- Holds the hair-shaped helmet of a robot's head from the neck, behind the face.
- Datum: the upper side of the face's floor, and the neck's axis; y to the rear, z up, mm.
- Seat: the face's floor, 3.5 of nylon, lies between this part and the neck's top, which is 44 across. Four M4 screws on a 32 circle at 45° go through it into the neck. Cables rise through a 20 hole on the axis.
- Helmet: two flat rails face forward at y = 104. M4 screws come from behind at x = ±59, z = 110.5 and 144.5. The rails' slots give 3 of height adjustment each way.
- Between the rails, 96 must stay open for hands and plugs.
- On its way it passes a round opening of radius 65, centred at y = 9, from z = 21.5 to 25. Everything lies inside a sphere of radius 139, centred at z = 124.5.
- Load: 100 N down on the crown, on the neck's axis.
- 150 a year, dry.

A narrow foot, a narrow passage and two attachments far apart call for a fork. I cut it from 5 mm S235 and bend it twice: flat on the face's floor, up at 50°, then upright with its rear face at y = 104.

The stem is 50 mm wide where it passes the opening. Above, it flares to 140 mm and splits into two tines of 22, which leaves the 96 mm between the rails free.

The crown's load acts about 102 mm ahead of the tines, so they bend with 10.2 N·m. At a tapped hole 18 mm of width remains on each, and the stress is 68 MPa, well under the yield of 235.

The tines are tapped M4, seven turns in 5 mm, so the screws go in from behind with no nut to hold. The screw holes are made after bending, in one jig, because the bends would shift them. Zinc plating finishes it.

CAD program (FreeCAD, mm):

```python
"""Helmet stay. A fork, so that it holds the helmet by its two rails and leaves the room between them free."""

import math
import FreeCAD as App
import Part
from FreeCAD import Vector


def sin(angle):
    return math.sin(math.radians(angle))


def cos(angle):
    return math.cos(math.radians(angle))


def tan(angle):
    return math.tan(math.radians(angle))


def corners(x, y):
    return [(i * x, k * y) for i in (1, -1) for k in (1, -1)]


def polar(radius, angles):
    return [(radius * cos(a), radius * sin(a)) for a in angles]


DIAGONALS = (45, 135, 225, 315)
CLEAR = {3: 3.4, 4: 4.5, 5: 5.5, 6: 6.6, 8: 9}  # clearance holes
HEAD_WALL = 3.5
CHIN_Z = 968
HATCH_Z = 1099
LOOM_HOLE = 20
NECK_BARREL = 44
HEAD_SCREWS = polar(16, DIAGONALS)
STAY_W, STAY_T, STAY_HEEL, STAY_ANGLE, STAY_Y, STAY_TOP = 50, 5, 23, 50, 104, 1128
FORK_W, TINE_W, FORK_FLARE, FORK_CROTCH, FORK_ROUND, TINE_CORNER = 140, 22, (45, 112), 78, 12, 4  # flare and crotch: up the slope from the heel
STAY_SCREWS = corners((FORK_W - TINE_W) / 2, 17)


def drilled(part, holes, at=App.Placement(), length=20):
    """Drills the part at (places, diameter) pairs, through the plane."""
    for places, d in holes:
        for x, y in places:
            hole = Part.makeCylinder(d / 2, length, Vector(x, y, -length / 2))
            part = part.cut(hole.transformed(at.toMatrix()))
    return part


def rounded_face(points):
    """A face with its outline through (corner, radius) pairs; radius 0 leaves the corner sharp."""
    ends, arcs = [], []
    for i, (p, radius) in enumerate(points):
        if radius == 0:
            ends.append((p, p))
            arcs.append(None)
            continue
        back = (points[i - 1][0] - p).normalize()
        ahead = (points[(i + 1) % len(points)][0] - p).normalize()
        half = back.getAngle(ahead) / 2
        reach = radius / math.tan(half)
        start, end = p + back * reach, p + ahead * reach
        middle = p + (back + ahead).normalize() * (radius / math.sin(half) - radius)
        ends.append((start, end))
        arcs.append(Part.Arc(start, middle, end).toShape())
    edges = []
    for i, arc in enumerate(arcs):
        edges.append(Part.LineSegment(ends[i - 1][1], ends[i][0]).toShape())
        if arc:
            edges.append(arc)
    return Part.Face(Part.Wire(edges))


def strip(middle_line, thickness, width):
    """Bent sheet along the stay's middle line; the inside radius is one thickness."""
    start, heel, bend, top = middle_line

    def side(d):
        """The line at a distance d outside the middle line."""
        return [
            (Vector(-width / 2, start[0], start[1] - d), 0),
            (Vector(-width / 2, heel[0] + d * tan(STAY_ANGLE / 2), heel[1] - d), 1.5 * thickness + d),
            (Vector(-width / 2, bend[0] + d, bend[1] - d * tan((90 - STAY_ANGLE) / 2)), 1.5 * thickness + d),
            (Vector(-width / 2, top[0] + d, top[1]), 0),
        ]

    profile = rounded_face(side(thickness / 2) + side(-thickness / 2)[::-1])
    return profile.extrude(Vector(width, 0, 0))


STAY_Z, STAY_BACK = CHIN_Z + HEAD_WALL, STAY_Y - STAY_T / 2
STAY_LINE = [(-NECK_BARREL / 2, STAY_T / 2), (STAY_HEEL, STAY_T / 2), (STAY_BACK, STAY_T / 2 + (STAY_BACK - STAY_HEEL) * tan(STAY_ANGLE)), (STAY_BACK, STAY_TOP - STAY_Z)]
TINES = App.Placement(Vector(0, STAY_Y, HATCH_Z - STAY_Z), App.Rotation(Vector(1, 0, 0), -90))


def fork():
    """x runs up the stay's slope from its heel; stem and tines run on past their ends."""
    far, inside = 2 * FORK_W, FORK_W / 2 - TINE_W
    half = [(-far, STAY_W / 2), (FORK_FLARE[0], STAY_W / 2), (FORK_FLARE[1] - FORK_ROUND, FORK_W / 2), (far, FORK_W / 2), (far, inside), (FORK_FLARE[1], inside)]
    outline = [(x, -y) for x, y in half] + [(FORK_CROTCH, 0)] + half[::-1]
    slope = Vector(0, cos(STAY_ANGLE), sin(STAY_ANGLE))
    normal = Vector(0, -sin(STAY_ANGLE), cos(STAY_ANGLE))
    origin = Vector(0, *STAY_LINE[1]) - normal * FORK_W
    face = rounded_face([(origin + slope * x + Vector(y, 0, 0), FORK_ROUND if abs(x) < far else 0) for x, y in outline])
    return face.extrude(normal * (2 * FORK_W))


stay = strip(STAY_LINE, STAY_T, FORK_W + 2).common(fork())
tine_corners = [e for e in stay.Edges if e.BoundBox.ZMin > STAY_TOP - STAY_Z - 0.1 and e.BoundBox.YLength > STAY_T / 2]
stay = stay.makeFillet(TINE_CORNER, tine_corners)
stay = drilled(stay, [([(0, 0)], LOOM_HOLE), (HEAD_SCREWS, CLEAR[4])], length=2 * STAY_T)
stay = drilled(stay, [(STAY_SCREWS, 4)], TINES)

result = stay
Part.show(result)
```
